A small fan wheel stirs the gas in a steriliser's chamber and hangs from a vertical motor shaft. This part fixes the wheel to the shaft. The shaft is 7.98 mm thick and has a flat 0.6 mm deep, which starts level with the underside of the wheel's disc and runs 20 mm upward.

The disc is 316 sheet, 1.5 mm thick, with an 8.2 mm hole; the hub stands on its upper face. The whole wheel weighs about 0.3 kg, and the motor gives 20 W. The wheel must run true and come off for cleaning. Steam reaches 140 °C. 300 hubs are made a year.

The wheel has to be removable but must not wobble, so the hub grips a good length of shaft. It is 18 mm long, over twice the shaft's thickness, and still ends within the flat. The bore is reamed to 8 mm, which leaves 0.02 mm on the shaft.

An M4 set screw on the flat carries both the drive and the wheel's 3 N of weight. The outside diameter of 20 mm gives it 6 mm of wall, and more than seven turns of thread. It sits 11 mm above the disc, away from the weld that joins hub and disc.

The hub is turned from 316 bar, the same steel as the disc, so the two weld without trouble and stand the steam alike.

CAD program (OpenSCAD, mm):

```openscad
// Fan hub.

$fn = 96;

FAN_HUB = [20, 8, 18];  // outside diameter, inside diameter, length
SET_SCREW_Z = 11;
eps = 0.01;

module tube(outside, inside, length) {
    difference() {
        cylinder(d = outside, h = length);
        translate([0, 0, -eps])
            cylinder(d = inside, h = length + 2 * eps);
    }
}

difference() {
    tube(FAN_HUB[0], FAN_HUB[1], FAN_HUB[2]);
    // set screw hole, through one wall only
    translate([0, 0, SET_SCREW_Z])
        rotate([0, 90, 0])
            cylinder(d = 4, h = FAN_HUB[0]);
}
```
